Inside a gearhead, a thin steel cup is held against its output flange by a ring of screws. Their heads need something to press on that spreads the force over the cup's boss. The datum is the cup's flat inner floor.

1. The boss is Ø32 with a Ø16 bore. Outside Ø32 the floor is a flexing diaphragm, 0.4 mm thick or less, and must not be touched.
2. A Ø16.01 spigot comes through the bore and stands 2.7 mm above the floor.
3. Eight M5 socket screws on Ø24, heads Ø8.5 x 5, each pull 10.4 kN.
4. Two dowels end 0.2 mm below the floor, on Ø27, and must not work out.
5. A turning shaft end lies 12.9 mm above the floor.
6. It works in grease, up to 80 °C.
7. 1,200 a year.

Each screw head overhangs the bore's chamfered edge by 0.6 mm, so it presses 10.4 kN on about 31.5 mm², or 330 MPa. That rules out aluminium, so I turn the plate from C45.

The heads reach out to 16.25 mm radius, just past the boss, so the plate has to be wider than the boss. I make it Ø37. To spare the diaphragm, its lower face is flat only to Ø31.5 and then falls back 0.5 mm toward the rim.

At 3 mm thick it stands 0.3 mm past the end of the spigot. With the 5 mm heads the stack is 8 mm high, which leaves 4.9 mm to the shaft. The bore is Ø16.1, loose on the spigot, because the plate has nothing to centre. Eight Ø5.5 holes pass the screws. There are no holes over the dowels, so the plate shuts them in.

The model, in CadQuery:

```python
"""Clamp plate 20."""

import cadquery as cq

boss_d = 32
boss_bore = 16
plate_d = 37
plate_t = 3
cup_screws = 8
cup_circle = 24
EDGE, LEAD = 0.5, 0.3                    # chamfers of outer edges, and of hidden ends and mouths
PLATE_PLAY = 0.1
CLEARANCE = 5.5                          # for the M5 cup screws

bore_r = (boss_bore + PLATE_PLAY) / 2
plate_r = plate_d / 2

# z = 0 is its face on the cup's boss, and -Z is up from the cup's floor; the rim falls back from the diaphragm.
section = [
    (bore_r + LEAD, -plate_t),
    (plate_r - LEAD, -plate_t),
    (plate_r, -plate_t + LEAD),
    (plate_r, -EDGE),
    ((boss_d - EDGE) / 2, 0),
    (bore_r + LEAD, 0),
    (bore_r, -LEAD),
    (bore_r, -plate_t + LEAD),
]

plate = (
    cq.Workplane("XZ")
    .polyline(section)
    .close()
    .revolve(360, (0, 0, 0), (0, 1, 0))
    .copyWorkplane(cq.Workplane("XY"))
    .polarArray(cup_circle / 2, 0, 360, cup_screws)
    .hole(CLEARANCE)
)

result = plate
```
